We need the bulkhead that joins a small walking robot's pelvis plate to its trunk frame. Two stand in each robot, 36 mm ahead of and behind the hip motors' axes; we build 10 a year.

Datum: centreline, and height z above the hip axis.

- Below: the plate's upper faces rise outward at 25° and, if drawn on, meet at z = 38.4. Between them is a bend of 8 mm inside radius. M4 screws come up square to them at y = ±10.4 and ±22.2.
- At the sides: frame plates with inner faces at y = ±46, and M4 screws at z = 115.5 and 123.5.
- Between: on each wing a motor 92 mm in diameter and 42 mm tall stands square to the plate. Its axis leaves the plate at y = ±57.6, z = 65.3. Its top slopes off outward: 42 mm tall to a radius of 29 mm, 37 mm at 44 mm and 35 mm at the rim.
- Above: leads cross between y = ±25, from z = 126 up.

Both legs can push sideways at once with 34 N m each, shared by the two bridges.

The bridge has to stand in a vee, squeeze between two leaning motors and spread to the frame. All of that lies in one plane, so I cut it from flat 6061-T6 plate by laser and then drill and tap its edges.

I choose 8 mm, which leaves 2 mm of metal on each side of an M4 thread in the edge. The threads are blind, 9 mm deep.

The foot follows the vee out to y = ±26.8, and its point is cut flat, 8 mm wide, to clear the plate's bend. Above it the sides run parallel to the motors, 0.7 mm clear of the cases and 0.5 mm at the rounded corners, and then arch over them with 1 to 3 mm to spare. That leaves a waist 24.2 mm wide. Its share of the worst load is 34 N m, so the stress is 34 000 / (8 × 24.2² / 6) = 44 MPa, far below the alloy's 240 MPa yield.

The arms end 20.7 mm tall, enough for two screws one above the other. Between them the top dips to z = 121, 5 mm under the leads.

The model, in CadQuery:

```python
"""Pelvis bridge. One of two bulkheads that stand in the pelvis plate's vee, arch over the yaw actuators and carry the side plates."""

import math
import cadquery as cq

HIP_Y, HIP_CANT = 88, 25  # the yaw axes lean inward
PITCH = {2.5: 0.45, 3: 0.5, 4: 0.7, 6: 1.0, 16: 1.0}
ACTUATOR_FACE = -2
YAW_OUTPUT_Z = 70
PELVIS_T = 5
BRIDGE_T, BRIDGE_TOP, BRIDGE_DIP, BRIDGE_THREAD = 8, 128, (26, 121), 9
BRIDGE_ARCH, BRIDGE_FOOT_BOLTS, BRIDGE_END_BOLTS = [(-34, 108, 4), (-26, 113, 10), (-8, 115, 10)], (-39, -52), (115.5, 123.5)  # arch: across and along the yaw axis
SIDE_Y = 46

PELVIS_FLOOR = YAW_OUTPUT_Z - ACTUATOR_FACE - PELVIS_T
floor, cant, (dip_y, dip_z) = PELVIS_FLOOR + PELVIS_T, math.radians(HIP_CANT), BRIDGE_DIP


def pelvis_point(across, height):
    """A point (y, z) of the trunk, from the yaw axis."""
    return (HIP_Y + across * math.cos(cant) - height * math.sin(cant),
            across * math.sin(cant) + height * math.cos(cant))


def blind_tapped_hole(d, depth):
    """A thread of this depth, and the core drill's run-out beneath it."""
    core, end = (d - PITCH[d]) / 2, depth + 3 * PITCH[d]
    return (
        cq.Workplane("XZ")
        .polyline([(0, 0), (d / 2, 0), (d / 2, -depth), (core, -depth), (core, -end), (0, -end - 0.6 * core)])
        .close()
        .revolve(360, (0, 0, 0), (0, 1, 0))
        .val()
    )


PELVIS_KEEL = pelvis_point(0, PELVIS_FLOOR)[1] - pelvis_point(0, PELVIS_FLOOR)[0] * math.tan(cant)

# half outline: y, z, corner radius
arch = [(*pelvis_point(across, height), r) for across, height, r in BRIDGE_ARCH]
half = [(4, PELVIS_KEEL + PELVIS_T / math.cos(cant) + 4 * math.tan(cant), 0), (*pelvis_point(BRIDGE_ARCH[0][0], floor), 0), *arch,
        (SIDE_Y, arch[-1][1] + (SIDE_Y - arch[-1][0]) * math.tan(cant), 0), (SIDE_Y, BRIDGE_TOP, 1), (dip_y + 4, BRIDGE_TOP, 2), (dip_y, dip_z, 4)]

bridge = (
    cq.Workplane("YZ", origin=(-BRIDGE_T / 2, 0, 0))
    .polyline([(y, z) for y, z, r in half] + [(-y, z) for y, z, r in half[::-1]])
    .close()
    .extrude(BRIDGE_T)
)
for y, z, r in half:
    if r:
        corners = cq.selectors.NearestToPointSelector((0, y, z)) + cq.selectors.NearestToPointSelector((0, -y, z))
        bridge = bridge.edges(corners).fillet(r)

# bolt places on the left side: (y, z) and the outward direction
bridge_threads = [(pelvis_point(across, floor), (math.sin(cant), -math.cos(cant))) for across in BRIDGE_FOOT_BOLTS]
bridge_threads += [((SIDE_Y, z), (1, 0)) for z in BRIDGE_END_BOLTS]
thread = blind_tapped_hole(4, BRIDGE_THREAD)
for (y, z), (out_y, out_z) in bridge_threads:
    for side in (1, -1):
        place = cq.Plane(origin=(0, side * y, z), xDir=(1, 0, 0), normal=(0, side * out_y, out_z))
        bridge = bridge.cut(cq.Workplane(obj=thread.moved(cq.Location(place))))

result = bridge
```
